A robot's pedestal is a 120 mm square steel column on a 300 x 300 x 15 mm foot plate. The arm loads it with up to 410 N m, in any direction, when its brakes catch. Stiffen the corner between column and plate, with one piece in the middle of each column face.

The plate reaches 90 mm beyond each face. Its M12 bolts stand 60 mm beyond the column's faces and 60 mm to either side of the middle; leave them free for a socket. One face has a cable hole and the opposite one an earth stud, so stay below 240 mm above the plate. The tool works 1.3 m from the column, and tilt counts there. 400 pieces a year.

Strength isn't the question. The moment pulls 410 / 0.24 = 1.7 kN at one row of bolts, 60 mm outside the column, and even the bare plate would see only 9 MPa. But it would flex about 0.007 mm over those 60 mm, which is up to 0.15 mm at the tool.

An upright web about halves that. The plate then hangs on the web as well as on the column's face, but the bolts are still 55 mm from it. Taken as a strip 90 mm wide, the plate beside the web would flex 0.009 mm alone; together with the 0.007 mm strip that leaves about 0.004 mm, or 0.08 mm at the tool. The web is laser-cut from 10 mm S235 and welded to plate and column. It runs 80 mm out, past the bolts' line and 10 mm short of the plate's edge, which leaves a ledge for the weld. It is 200 mm tall, 40 mm under the limit. Being only 10 mm thick, it leaves 55 mm to the bolts' centres.

Both tips are cut off 15 mm wide, because a sharp point would burn away in the weld.

The inner corner is cut off by 10 mm each way, at 45 degrees. A square one would sit on the weld between column and plate, which stands out about 5 mm, and hold the web about 2.5 mm off both.

The part in CadQuery (millimetres):

```python
"""Gusset, drawn lying flat: x runs out from the column's face, y up from the foot plate, z through the thickness."""

import cadquery as cq

GUSSET = (80, 200)
GUSSET_T = 10

# The inner corner is cut off, clear of the weld between column and plate
result = (
    cq.Workplane("XY")
    .polyline([(10, 0), (GUSSET[0], 0), (GUSSET[0], 15), (15, GUSSET[1]), (0, GUSSET[1]), (0, 10)])
    .close()
    .extrude(GUSSET_T)
)
```
